- Purpose: behind a toy robot's smoked visor, it lets two eye lamps show as separate round eyes and hides the electronics.
- Datum: the helmet's centre; x across, z up, y to the rear.
- It is carried by two ribs whose ends lie in the plane y = -20. Each is 14 mm wide and 1.1 mm thick, centred at z = 8.1 and z = -15.9.
- Lamps: 3 mm round, at x = ±9, z = -1, with their tips at y = -16.8.
- Room in that plane: the visor's webs stand at z = 12.0 and -19.8; the side walls are 21 mm from the middle.
- No load but its own weight and the shock of a drop. Indoors.
- 100,000 a year.

A flat opaque sheet does this job, so I die cut it from 0.3 mm black PET film. That is stiff enough to span the 23 mm between the ribs, to which it is stuck.

The outline is an ellipse, 33 × 29.8 mm, centred at z = -3.9. It covers both ribs and leaves nearly 1 mm to the webs above and below, so it can be placed by hand without buckling.

The two windows are 7 mm across and lie on the lamps' axes. The film's front face is 3.2 mm in front of the lamp tips, so each window passes light up to about 48 degrees off the axis (arctan 3.5 / 3.2). The eyes look larger than the 3 mm lamps, and 11 mm of black stays between them.

The part in CadQuery (millimetres):

```python
"""Light mask. Black film behind the visor, with windows for the eyes.

Drawn flat: x runs across and y up from the helmet's centre. z runs to the front,
from the film's rear face at z = 0, which lies at y = -19.7 in the helmet.
"""

import cadquery as cq

VISOR_Z = -3.9
MASK_W = 33
MASK_H = 29.8
MASK_T = 0.3
EYE_WINDOW_D = 7
EYE_X = 9
EYE_Z = -1

mask = (
    cq.Workplane("XY")
    .moveTo(0, VISOR_Z)
    .ellipse(MASK_W / 2, MASK_H / 2)
    .pushPoints([(EYE_X, EYE_Z), (-EYE_X, EYE_Z)])
    .circle(EYE_WINDOW_D / 2)
    .extrude(MASK_T)
)

result = mask
```
